- 300 a year, for the service hatch in the sloping front of an outdoor equipment tub.
- Datum: the tub's lower front edge, at mid-width. Heights run up the slope, which leans out 36° from upright; the slope is 281 long and the tub 610 wide.
- The slope's 2 mm skin has an opening 589 wide, from 17.5 to 244.5 up. A hatch 586 wide lies flush in it, from 19 to 243.
- An 8 mm wide hollow seal needs a flat seat all round, 4.8 behind the slope's outer face.
- Two modules slide out through the middle: keep 552 of width clear, from 45 to 229 up.
- A lock in the hatch, 211 up, has a 30 mm cam that hooks behind the top of the seat. The squeezed seal pushes back with about 60 N.
- A safety switch needs two M3 studs, 22 apart, centred 245 left and 246 up.
- Rain gets past the hatch's edge. The skin has two 4 mm drain holes, 140 either side of the middle and 10 up.

The seal wants one unbroken plane, so I use a flat frame of 2 mm 5052 aluminium, laser cut and welded into the tub, then powder coated. There is nothing to fold.

The window is 566 wide and runs from 40 to 231 up the slope. The modules pass with 7 mm each side, and the 8 mm seal around the window still lies under the hatch on every side. The top edge at 231 gives the lock's cam 10 mm to hook behind.

I carry the sheet the full 610 mm width and from the floor to the top of the slope, 285 mm in all. It is then welded at its outer edges, away from the seal's seat, and the space between it and the skin catches the rain that passes the hatch, and the skin's two drain holes let it out. The two 3 mm holes take the switch's pressed-in studs.

Hands reach through the window for the modules, and the laser leaves its edges square. So they are broken by 0.3 mm all round, on both faces, before the coating. Outside the break the hatch still covers at least 9.7 mm of flat seat, enough for the 8 mm seal.

The part in build123d (millimetres):

```python
"""Hatch frame. Stands behind the front slope, from the floor to the slope's top, and carries the hatch's gasket.
y runs up the slope and z outward; the origin lies on the gasket's seat, 4.8 square behind the tub's lower front edge."""

import math
from build123d import *

def sin(degrees):
    return math.sin(math.radians(degrees))


def cos(degrees):
    return math.cos(math.radians(degrees))


SHEET = 2
EDGE_BREAK = 0.3  # taken off the window's edges before coating
SPONGE_GAP = 2.8
TUB_X = 305
TUB_FLOOR_Y = 155
TUB_Y = 320
TUB_SLOPE = 36
TUB_SLANT = (TUB_Y - TUB_FLOOR_Y) / sin(TUB_SLOPE)
DOORWAY_X = 283
DOORWAY_LOW = 40
DOORWAY_HIGH = 231
INTERLOCK_HOLES = 22
INTERLOCK_AT = (-245, 246)
RISING = (Align.CENTER, Align.MIN)
SIDES = (1, -1)
HATCH_FRAME_DEPTH = SHEET + SPONGE_GAP


def grid(dx, dy, x=0, y=0):
    """The corners of a rectangle, or the ends of a line where one side is 0."""
    return [(x + i * dx / 2, y + j * dy / 2) for i in (SIDES if dx else (0,)) for j in (SIDES if dy else (0,))]


def window(half, low, high, radius):
    with BuildSketch() as outline:
        with Locations((0, (low + high) / 2)):
            RectangleRounded(2 * half, high - low, radius)
    return outline.sketch


def holes(points, d):
    with BuildSketch() as pattern:
        with Locations(*points):
            Circle(d / 2)
    return pattern.sketch


INTERLOCK_STUD_AT = grid(INTERLOCK_HOLES, 0, *INTERLOCK_AT)

low = (SHEET - HATCH_FRAME_DEPTH * sin(TUB_SLOPE)) / cos(TUB_SLOPE)
high = TUB_SLANT + (HATCH_FRAME_DEPTH * cos(TUB_SLOPE) - SHEET) / sin(TUB_SLOPE)
with BuildPart() as frame:
    with BuildSketch():
        with Locations((0, low)):
            Rectangle(2 * TUB_X, high - low, align=RISING)
        add(window(DOORWAY_X, DOORWAY_LOW, DOORWAY_HIGH, 3), mode=Mode.SUBTRACT)
        add(holes(INTERLOCK_STUD_AT, 3), mode=Mode.SUBTRACT)
    extrude(amount=-SHEET)
    # hands reach through the window, which is the longest cut-out in either face
    window_edges = [edge for face in frame.faces().filter_by(Plane.XY) for edge in max(face.inner_wires(), key=lambda wire: wire.length).edges()]
    chamfer(window_edges, EDGE_BREAK)

result = frame.part
```
